- Covers a monitor's main board, holds its sockets steady, and carries the whole head on its mount.
- Datum: hinge axis; x toward the chin, y along the axis, z toward the screen, mm.
- Mount: four M4 threads at x ±50, y ±50, with their seats flush at z 15, where the plastic back has openings. Inside the back there is room from z 18.
- Chassis: M3 nuts at x ±48, y ±72, seat face at z 47.5.
- Board: 120 x 120 mm, x -57 to 63, parts facing the mount down to z 29.
- Sockets open toward +x at x 64 (y, z): DC (-44, 34.9), VGA (-21, 35.2) with jack screws 25 mm apart, HDMI (8, 38.1), sound (30, 38.6), USB (46, 35.9).
- Harnesses leave at the -x end.
- Load: 7 N m about the hinge axis from a hand on the head's edge.
- 20,000 a year.

Screening, socket support and strength all point to sheet steel. The shield is 1 mm galvanised strip bent into a hat: a top, two side walls 126 mm apart inside that clear the board, and 14 mm feet on the chassis seats. The end toward -x stays open for the harnesses.

Clinch nuts give the thin sheet real M4 threads. Each sits in a dimple 3 mm deep with a 12 mm flat, which brings the steel out to z 15. The mount screws then clamp metal, with no plastic between to creep. 7 N m over 100 mm is about 35 N a nut.

A port plate, 120 mm wide, is bent toward the chassis at the +x end. It has a cut-out for each socket and 3.2 mm holes for the jack screws, so a pull on the VGA plug goes into steel and not into solder.

Foot holes of 4 mm let the shield shift until the sockets line up. At this volume a progressive die makes it.

The model, in FreeCAD:

```python
"""Shield."""

import math

import FreeCAD as App
import Part
from FreeCAD import Vector

BACK = 15
PCB_T = 1.6
SHEET = 1
CHASSIS_Z = 50
SHEET_CORNER = 3
SHIELD_X0, PORT_X, SHIELD_W, SHIELD_FOOT, PORT_W, PORT_TOP = -64, 65, 128, 14, 120, 47  # with the screen upright, the ports face the monitor's stand from 99 away: room for a 60 plug and the bend of its lead
SHIELD_SCREWS = [(x, y) for x in (-48, 48) for y in (-72, 72)]
SEAT_H = 2.5
SEAT_Z = CHASSIS_Z - SEAT_H
STANDOFF = 8
BOARD_Z = CHASSIS_Z + SHEET - STANDOFF
PARTS_Z = BOARD_Z - PCB_T  # the parts hang from here, toward the back
DC_Y, VGA_Y, HDMI_Y, AUDIO_Y, USB_Y, DC_AXIS, VGA_AXIS = -44, -21, 8, 30, 46, 6.5, 6.25
PORTS = [(HDMI_Y, 3.3, 16.5, 7.5, 1), (USB_Y, 5.5, 13.5, 12.5, 1)]  # HDMI type A, USB type B: y, axis over the board, width, height, corner
VGA_POSTS = 25
VGA_CUT = (19.6, 11)
VGA_SLANT = 10
VGA_CORNER = 2.5
ROUND_PORTS = [(DC_Y, DC_AXIS, 10.5), (AUDIO_Y, 2.8, 8.5), *((VGA_Y + a * VGA_POSTS / 2, VGA_AXIS, 3.2) for a in (-1, 1))]  # barrel plug 5.5 x 2.5, 3.5 jack, jack screws: y, axis, hole
VESA, DIMPLE_D, DIMPLE_H = 100, 12, 3  # VESA MIS-D, M4; the shield's dimples reach through the rear shell, so the mount screws clamp steel only
SHIELD_Z = BACK + DIMPLE_H
CLINCH_M4 = 5.4
M3_CLEAR = 3.4
VESA_HOLES = [(a * VESA / 2, b * VESA / 2) for a in (-1, 1) for b in (-1, 1)]
X, Z = Vector(1, 0, 0), Vector(0, 0, 1)


def port_plane(y, axis):
    """The outside of the port plate, centred on a port."""
    return Vector(PORT_X, y, PARTS_Z - axis)


def prism(points, vector):
    """A closed outline, extruded along a vector."""
    return Part.Face(Part.makePolygon(points + points[:1])).extrude(vector)


def edges_along(shape, axis):
    """The edges parallel to an axis."""
    return [
        e for e in shape.Edges
        if (e.Vertexes[-1].Point - e.Vertexes[0].Point).cross(axis).Length < 1e-6
    ]


def edge_at(shape, *point):
    """The edge whose middle is nearest to a point."""
    return min(shape.Edges, key=lambda e: e.CenterOfMass.distanceToPoint(Vector(*point)))


def port_cut(y, axis, outline, corner):
    """A port's opening, from its outline about the port's centre."""
    centre = port_plane(y, axis)
    cut = prism([centre + Vector(0, a, b) for a, b in outline], X * -SHEET)
    return cut.makeFillet(corner, edges_along(cut, X))


top, foot = SHIELD_Z + SHEET / 2, SEAT_Z - SHEET / 2
outer, inner = SHIELD_W / 2, SHIELD_W / 2 - SHEET
toe, edge = SHIELD_W / 2 + SHIELD_FOOT, PORT_X - 2 * SHEET

# hat section, bent to an inside radius of the sheet's thickness
hat = prism(
    [Vector(SHIELD_X0, y, z) for y, z in (
        (-toe, SEAT_Z), (-inner, SEAT_Z), (-inner, SHIELD_Z + SHEET),
        (inner, SHIELD_Z + SHEET), (inner, SEAT_Z), (toe, SEAT_Z),
        (toe, SEAT_Z - SHEET), (outer, SEAT_Z - SHEET), (outer, SHIELD_Z),
        (-outer, SHIELD_Z), (-outer, SEAT_Z - SHEET), (-toe, SEAT_Z - SHEET),
    )],
    X * (edge - SHIELD_X0),
)
bends = [e for e in edges_along(hat, X) if abs(e.CenterOfMass.y) < toe - SHEET]
hat = hat.makeFillet(SHEET, [e for e in bends if top < e.CenterOfMass.z < foot])
bends = [e for e in edges_along(hat, X) if abs(e.CenterOfMass.y) < toe - SHEET]
hat = hat.makeFillet(2 * SHEET, [e for e in bends if not top < e.CenterOfMass.z < foot])
hat = hat.makeFillet(SHEET_CORNER, [e for e in edges_along(hat, Z) if abs(e.CenterOfMass.y) > toe - SHEET])

port_plate = prism(
    [Vector(x, -PORT_W / 2, z) for x, z in (
        (edge - 1, SHIELD_Z), (PORT_X, SHIELD_Z), (PORT_X, PORT_TOP),
        (PORT_X - SHEET, PORT_TOP), (PORT_X - SHEET, SHIELD_Z + SHEET), (edge - 1, SHIELD_Z + SHEET),
    )],
    Vector(0, PORT_W, 0),
)
port_plate = port_plate.makeFillet(SHEET, [edge_at(port_plate, PORT_X - SHEET, 0, SHIELD_Z + SHEET)])
port_plate = port_plate.makeFillet(2 * SHEET, [edge_at(port_plate, PORT_X, 0, SHIELD_Z)])
port_plate = port_plate.makeFillet(
    SHEET_CORNER,
    [edge_at(port_plate, PORT_X - SHEET / 2, a * PORT_W / 2, PORT_TOP) for a in (-1, 1)],
)
shield = hat.fuse(port_plate).removeSplitter()

for at, axis, w, h, r in PORTS:
    outline = [(-w / 2, -h / 2), (w / 2, -h / 2), (w / 2, h / 2), (-w / 2, h / 2)]
    shield = shield.cut(port_cut(at, axis, outline, r))
for at, axis, d in ROUND_PORTS:
    shield = shield.cut(Part.makeCylinder(d / 2, SHEET, port_plane(at, axis), X * -1))
w, h = VGA_CUT
slant = h * math.tan(math.radians(VGA_SLANT))
d_shape = [(-w / 2, -h / 2), (w / 2, -h / 2), (w / 2 - slant, h / 2), (-w / 2 + slant, h / 2)]
shield = shield.cut(port_cut(VGA_Y, VGA_AXIS, d_shape, VGA_CORNER))

# dimples for the mount nuts
dimples = [
    Part.makeCone(DIMPLE_D / 2, DIMPLE_D / 2 + DIMPLE_H, DIMPLE_H, Vector(x, y, BACK))
    for x, y in VESA_HOLES
]
shield = shield.fuse(dimples).removeSplitter()
shield = shield.cut([d.translated(Vector(0, 0, SHEET)) for d in dimples])

shield = shield.cut([Part.makeCylinder(CLINCH_M4 / 2, CHASSIS_Z, Vector(x, y, 0)) for x, y in VESA_HOLES])
shield = shield.cut([Part.makeCylinder(M3_CLEAR / 2 + 0.3, CHASSIS_Z, Vector(x, y, 0)) for x, y in SHIELD_SCREWS])

result = shield.removeSplitter()
Part.show(result)
```
